Inside a robot's wrist a bevel pair turns the drive through 90° into the tilt reducer. Wanted: the gear on the reducer's input shaft, 150 a year.

Datum: the point where both shafts' axes cross; distances run along the reducer's shaft.
- Mating gear: module 5, 20 teeth, 20°, face 18 mm; ratio 1 to 1.
- Shaft end at 45.5, shoulder of 32 mm diameter at 64. Between them is a spline to ISO 14: six teeth, 21 x 25 x 5. M8 thread in the end, for a screw and a 28 mm washer.
- A shim of about 0.5 mm goes against the shoulder.
- The reducer's face is at 66. The gear goes in on the reducer's shaft, through a 113 mm opening; the reducer itself stays outside.
- 78 N m at peak, 2,300 rpm, both ways, in oil.
- Lapping can be bought in.

Ratio and mate fix the teeth: 20 of module 5 on a 45° cone, 107 across the tips, which passes the 113 opening. Peak force at the middle of the face is 78 / 0.0436 = 1,800 N, or about 65 MPa at the root. Wear matters more than strength, so the gear is 16MnCr5: turned, splines broached, teeth milled, case hardened, bore ground, then lapped with its mate.

The bore carries the shaft's six splines, centred on the 21 mm diameter. Each flank bears 18 x 1.75 mm, so 6,800 N makes 36 MPa. A single 6 mm key in this short bore would see over 200.

The bore runs from 45 to 63.5, and the teeth reach forward to 35.1. The face round the bore stands 0.5 beyond the shaft's end, so the washer presses gear and shim against the shoulder. Behind the teeth a 44 mm hub covers the 32 shoulder and stops 2.5 short of the reducer's face. The shim, not the gear, takes up the tolerance in mesh depth.

The model, in FreeCAD:

```python
"""Tilt bevel."""

import math
import FreeCAD as App
import Part
from FreeCAD import Vector


def polar(radius, angle):
    return radius * math.cos(math.radians(angle)), radius * math.sin(math.radians(angle))


EDGE_BREAK = 0.5
SPLINE = dict(count=6, minor=21, major=25, w=5)  # ISO 14, centred on its minor diameter: under 50 MPa at peak torque
SHIM = 0.5
PRESSURE_ANGLE = 20
LARGE_MITRE = dict(module=5, teeth=20, face=18, front=45, back=60, backlash=0.3)  # front and back: from the cone's apex
LARGE_MOUNT = 64
TILT_BEVEL = dict(outside=44, inside=SPLINE["minor"], length=LARGE_MOUNT - SHIM)  # diameters, and the height over the cone's apex at which they end


def outline(points):
    """A face inside corners."""
    return Part.Face(Part.makePolygon(points + points[:1]))


def spline_star(z):
    """The corners round the splines of a hub, the first on +x."""
    tip, half = SPLINE["major"] / 2, SPLINE["w"] / 2
    spline = Vector(tip, -half, z), Vector(tip, half, z), Vector(half / math.tan(math.pi / SPLINE["count"]), half, z)
    turns = [App.Rotation(Vector(0, 0, 1), 360 * k / SPLINE["count"]) for k in range(SPLINE["count"])]
    return [turn.multVec(corner) for turn in turns for corner in spline]


def gap_angle(radius, module, teeth, backlash):
    """Half the gap between two involute teeth at a radius, in degrees."""
    pressure, pitch = math.radians(PRESSURE_ANGLE), module * teeth / 2
    here = math.acos(min(1, pitch * math.cos(pressure) / radius))
    return math.degrees(math.pi / 2 / teeth + backlash / 2 / pitch + math.tan(here) - here - math.tan(pressure) + pressure)


def mitre_gap(mitre):
    """Half a gap on the back cone, as (across, height over the pitch line): the flank from its round root upward."""
    module = mitre["module"]
    teeth = mitre["teeth"] * math.sqrt(2)
    pitch = module * teeth / 2
    form, past = pitch - 0.55 * module, pitch + 1.2 * module
    flank = [polar(r, gap_angle(r, module, teeth, mitre["backlash"])) for r in (form + (past - form) * k / 6 for k in range(7))]
    return [(flank[0][1] - 0.03 * module, -0.85 * module), *((y, x - pitch) for x, y in flank)]


def mitre_lines(mitre, steps):
    """The outer and the inner line of a mitre gear's blank; the cone's apex is the origin."""
    r = mitre["module"] * mitre["teeth"] / 2
    front, back, top = mitre["front"], mitre["back"], steps["length"]
    tip, toe = mitre["module"] / math.sqrt(2), 1 - mitre["face"] / (r * math.sqrt(2))
    x, z = (r + tip) * toe, (r - tip) * toe
    land = [(x + way * 0.5, z + 0.5) for way in ((r + tip) / (r - tip), -1)]
    hub, bore = steps["outside"] / 2, steps["inside"] / 2
    outer = [
        land[0],
        (r + tip, r - tip),
        (2 * r - back, back),
        (hub, back),
        (hub, top - EDGE_BREAK),
        (hub - EDGE_BREAK, top),
    ]
    inner = [
        land[1],
        (2 * r * toe - front, front),
        (bore + EDGE_BREAK, front),
        (bore, front + EDGE_BREAK),
        (bore, top - EDGE_BREAK),
        (bore + EDGE_BREAK, top),
    ]
    return outer, inner


def gap_wire(mitre, share):
    """The first gap's outline, square to the pitch line, at a share of the way from the apex to the back cone."""
    r = mitre["module"] * mitre["teeth"] / 2

    def place(x, y):
        return Vector(r + y / math.sqrt(2), x, r - y / math.sqrt(2)) * share

    (w, low), *flank = mitre_gap(mitre)
    right = [place(x, y) for x, y in flank]
    left = [place(-x, y) for x, y in reversed(flank)]
    rising, falling = Part.BSplineCurve(), Part.BSplineCurve()
    rising.interpolate(right)
    falling.interpolate(left)
    curves = [
        Part.LineSegment(place(w, low), right[0]),
        rising,
        Part.LineSegment(right[-1], left[0]),
        falling,
        Part.LineSegment(left[-1], place(-w, low)),
        Part.Arc(place(-w, low), place(0, low - w), place(w, low)),
    ]
    return Part.Wire([c.toShape() for c in curves])


def mitre_gear(mitre, steps):
    outer, inner = mitre_lines(mitre, steps)
    profile = outline([Vector(x, 0, z) for x, z in outer + inner[::-1]])
    blank = profile.revolve(Vector(0, 0, 0), Vector(0, 0, 1), 360)
    gap = Part.makeLoft([gap_wire(mitre, share) for share in (0.6, 1.05)], True, True)
    gaps = [gap.rotated(Vector(0, 0, 0), Vector(0, 0, 1), 360 * k / mitre["teeth"]) for k in range(mitre["teeth"])]
    return blank.cut(gaps)


mitre = LARGE_MITRE
steps = TILT_BEVEL

wheel = mitre_gear(mitre, steps)
splines = outline(spline_star(mitre["front"])).extrude(Vector(0, 0, steps["length"] - mitre["front"]))

result = wheel.cut(splines).removeSplitter()
Part.show(result)
```
